A plastic jaw 11.5 mm thick has to swing 7° on this piece, 20,000 times and without grease, with up to 170 N of side load. The jaw has a 16 mm bore and, on its outer face, a recess 20.5 mm across and 2.6 mm deep; it should run 0.1 mm off an aluminium plate with 0.1 to 0.3 mm of end play. The plate is 10 mm thick with a reamed 10 mm hole, an M8 × 30 countersunk screw passes through both into a nut tightened to 8 N m, nothing may stand proud of the jaw's outer face by more than 0.3 mm, and 2,000 pieces a year are needed.

The screw must be tight while the jaw stays free, so a stainless sleeve takes the clamping force. At 8 N m that is about 8 / (0.2 × 0.008) = 5,000 N, which presses the shoulder on the plate at some 42 MPa.

The journal is 15.9 mm across, 0.1 mm under the jaw's bore. A flange 19.5 mm across and 2.5 mm thick holds the jaw on. From the flange's outer face to the shoulder is 11.6 mm; the jaw's web is 8.9 mm in a 9.1 mm space, so it keeps 0.2 mm of play with the screw tight.

A 9.98 mm spigot, 5 mm long, locates the sleeve in the plate, so the side load doesn't rely on the screw's clearance. The 18 mm countersink sinks the screw's head. Flange, journal, shoulder and spigot are turned in one chucking, which keeps them true to each other.

The model, in CadQuery:

```python
"""Pivot sleeve."""

import cadquery as cq

PIVOT_HOLE = 10
JAW_T = 11.5
JAW_GAP = 0.1
JAW_BORE = 16
FLANGE_D, FLANGE_T = 19.5, 2.5
SLEEVE_D, SLEEVE_L = JAW_BORE - 0.1, JAW_T + JAW_GAP
SLEEVE_BORE, SLEEVE_SINK = 8.2, 18
SPIGOT_D, SPIGOT_L = PIVOT_HOLE - 0.02, 5

result = (
    cq.Workplane("XY")
    .circle(FLANGE_D / 2)
    .extrude(FLANGE_T)
    .faces(">Z")
    .workplane()
    .circle(SLEEVE_D / 2)
    .extrude(SLEEVE_L - FLANGE_T)
    .faces(">Z")
    .workplane()
    .circle(SPIGOT_D / 2)
    .extrude(SPIGOT_L)
    .faces("<Z")
    .workplane()
    .cskHole(SLEEVE_BORE, SLEEVE_SINK, 90)
)
```
